Each folding arm of a drone is locked by a collar: a fixed half-ring behind the arm's root, and this moving half in front.

Datum: the arm's axis x, with y toward the moving half and z up.

- The root is a 52 mm cylinder, from x −15 to 10 on half of the arms and from −10 to 15 on the others; the fixed half ends at y 0.5.
- Hinge: a 5 mm pin at y −6, z −43, through a fixed lug 17 mm wide and 12 mm deep.
- Closing: a 12 mm barrel, 24 mm long, turns in this part at y 13.5, z 43. A 5 mm bolt through it, with 12 mm springs round it, pulls toward −y with 970 N.
- It swings open by 130° to free the arm, by a wet or gloved hand.
- Fertiliser and rain; 12,000 a year.

Hinge and bolt lie equally far from the arm's axis, so 970 N at the bolt brings the same at the hinge, and the root is squeezed with 1.94 kN. A half-ring about 28 mm wide and 7 mm thick spreads that over the root, on the 24 mm or so of its width that the cylinder meets.

It starts at y 4, which leaves 3.5 mm to the fixed half, so the jaw always closes on the root and never on the other half. Below, a clevis straddles the lug with legs of about 5.4 mm at the pin. The pin bears on them at about 970 / (2 × 5.4 × 5) = 18 MPa.

Above, a second clevis carries the barrel. Its 13 mm gap lets the 12 mm springs through, and its two horns run on to z 61 as a grip for the hand.

At this volume it is die-cast in A380, drawn along y with 1° of draft. Only the pin and barrel holes cross the draw, and those are drilled. A380 holds copper and would corrode in fertiliser and rain, so the casting is painted. The two holes must stay bare, as a coat of 0.06 mm on each wall would fill their 0.1 mm of play; they need waterproof grease at assembly and again each season, or pin and barrel may seize.

The model, in CadQuery:

```python
"""Collar jaw."""

import math
import cadquery as cq

COLLAR_R = 33
COLLAR_HALF = 15
ROOT_D = 52
LUG_R = 6
LUG_HALF = 8.5
LUG_AT = (-6, 43)
LATCH_PIN_D = 5
BARREL_Y = 13.5
BARREL_D = 12
BARREL_HALF = 12
CLEVIS_HALF = 6.5
JAW_PARTING, JAW_TOP = 4, 61


def slope(degrees):
    return math.tan(math.radians(degrees))


def across(half):
    """A workplane for profiles in Y and Z, to be extruded from -half to half."""
    return cq.Workplane("YZ", origin=(-half, 0, 0))


def drafted(half, depth, draft, z0, z1):
    """A block from the parting plane along Y, narrowing by the draft."""
    end = half - abs(depth) * slope(draft)
    return (
        cq.Workplane("XY", origin=(0, JAW_PARTING, z0))
        .polyline([(-half, 0), (half, 0), (end, depth), (-end, depth)])
        .close()
        .extrude(z1 - z0)
    )


def near(x, y, z):
    return cq.selectors.NearestToPointSelector((x, y, z))


def jaw_casting():
    """Half a ring, with a clevis below for the fixed lug and one above for the barrel; the upper one's horns are its grip."""
    (y, z), half, front = LUG_AT, COLLAR_HALF - 0.5, 2 * BARREL_Y - JAW_PARTING

    horns = (
        across(BARREL_HALF + 1)
        .polyline([(JAW_PARTING, 29), (JAW_PARTING, JAW_TOP), (16, JAW_TOP - 0.5), (front, z + 5), (front, 18)])
        .close()
        .extrude(2 * (BARREL_HALF + 1))
        .edges(near(0, 16, JAW_TOP - 0.5))
        .fillet(5)
        .edges(near(0, front, z + 5))
        .fillet(8)
        .intersect(drafted(BARREL_HALF, 30, 1, -70, 70))
        .cut(drafted(CLEVIS_HALF, 30, -1, 0, 70))
    )

    lug_clevis = (
        across(COLLAR_HALF)
        .polyline([
            (JAW_PARTING, -30),
            (JAW_PARTING, LUG_R - z + 0.2),
            (y - LUG_R, LUG_R - z),
            (y - LUG_R, -z - LUG_R),
            (JAW_PARTING, -z - LUG_R - 0.2),
            (10, -z + 2),
            (13, -27),
        ])
        .close()
        .extrude(2 * COLLAR_HALF)
        .edges("|X and <Y")
        .fillet(5.8)
        .edges(near(0, 10, -z + 2))
        .fillet(4)
    )

    sides = drafted(half, 35, 1, -60, 60).union(drafted(half, -35, 1, -60, 60))
    return (
        across(COLLAR_HALF)
        .circle(COLLAR_R)
        .extrude(2 * COLLAR_HALF)
        .cut(cq.Workplane("XY").box(40, 40 + JAW_PARTING, 80).translate((0, (JAW_PARTING - 40) / 2, 0)))
        .union(lug_clevis)
        .intersect(sides)
        .cut(drafted(LUG_HALF + 0.2, -20, -1, -60, -20))
        .union(horns)
        .cut(across(COLLAR_HALF).circle(ROOT_D / 2).extrude(2 * COLLAR_HALF))
    )


latch_pin_hole = (
    across(COLLAR_HALF)
    .center(LUG_AT[0], -LUG_AT[1])
    .circle((LATCH_PIN_D + 0.1) / 2)
    .extrude(2 * COLLAR_HALF)
)
barrel_hole = (
    across(BARREL_HALF)
    .center(BARREL_Y, LUG_AT[1])
    .circle((BARREL_D + 0.1) / 2)
    .extrude(2 * BARREL_HALF)
)

result = jaw_casting().cut(latch_pin_hole).cut(barrel_hole)
```
